We need 120 a year of the piece that holds a rear castor in a welded steel chassis. Take the castor's swivel axis as the datum, x outward and y rearward.

The castor's top plate is 120 (x) by 140 (y) and 6 thick. It bolts on from below with four M10 at x ±46, y ±52.5, against a seat 150 above the floor. Two upright chassis plates, 4.76 thick, stand on either side with their inner faces at x ±94.6. Behind, the chassis corner is cut off by a slanting plate whose inner face follows x + y = 132.6.

While a pallet rolls off the rear end, the castor pushes up with 5.4 kN. Its wheels trail 45 mm from the axis, in any direction. The underside of the vehicle is damp and there is no access from above once the chassis is closed.

With no access from above, the threads must be in the plate itself. That asks for thickness: 9.53 mm gives an M10 nearly one diameter of thread.

The same thickness carries the load. With the wheels trailing sideways, one side takes 2.7 + 5.4 x 45/189 = 4.0 kN, and the moment at the screws, 48.6 from the wall, is 194 Nm. Across 140 less two holes that is about 107 MPa, well inside S235.

The plate fills the 189 between the chassis plates and is welded to both. A 30 wide tab on each side passes into a slot there and sets the height without a jig. One corner is cut off by 34 x 34 and clears the slanting plate by 1.4 mm. It is laser-cut, then tapped.

The model, in CadQuery:

```python
"""Castor plate."""

import cadquery as cq

PLATE = 4.76
SLAB = 9.53
CORNERS = ((-1, -1), (1, -1), (1, 1), (-1, 1))
BASE_X = 450
SLOT_DEPTH = 60
WALL_X = BASE_X - SLOT_DEPTH
WEB_X = 196
WALL_IN = WALL_X - PLATE
TAB = 30
CASTOR_PLATE = (120, 140)
CASTOR_HOLES = [(sx * 46, sy * 52.5) for sx, sy in CORNERS]


def make_castor_plate():
    half, long = (WALL_IN - WEB_X) / 2, CASTOR_PLATE[1] / 2
    return (
        cq.Workplane("XY")
        .polyline([(-half, -long), (half, -long), (half, long - 34), (half - 34, long), (-half, long)])
        .close()
        .extrude(SLAB / 2, both=True)
        .union(cq.Workplane("XY").box(2 * half + 2 * PLATE, TAB, SLAB))
        .faces(">Z")
        .workplane(origin=(0, 0, 0))
        .pushPoints(CASTOR_HOLES)
        .hole(10)
    )


result = make_castor_plate()
```
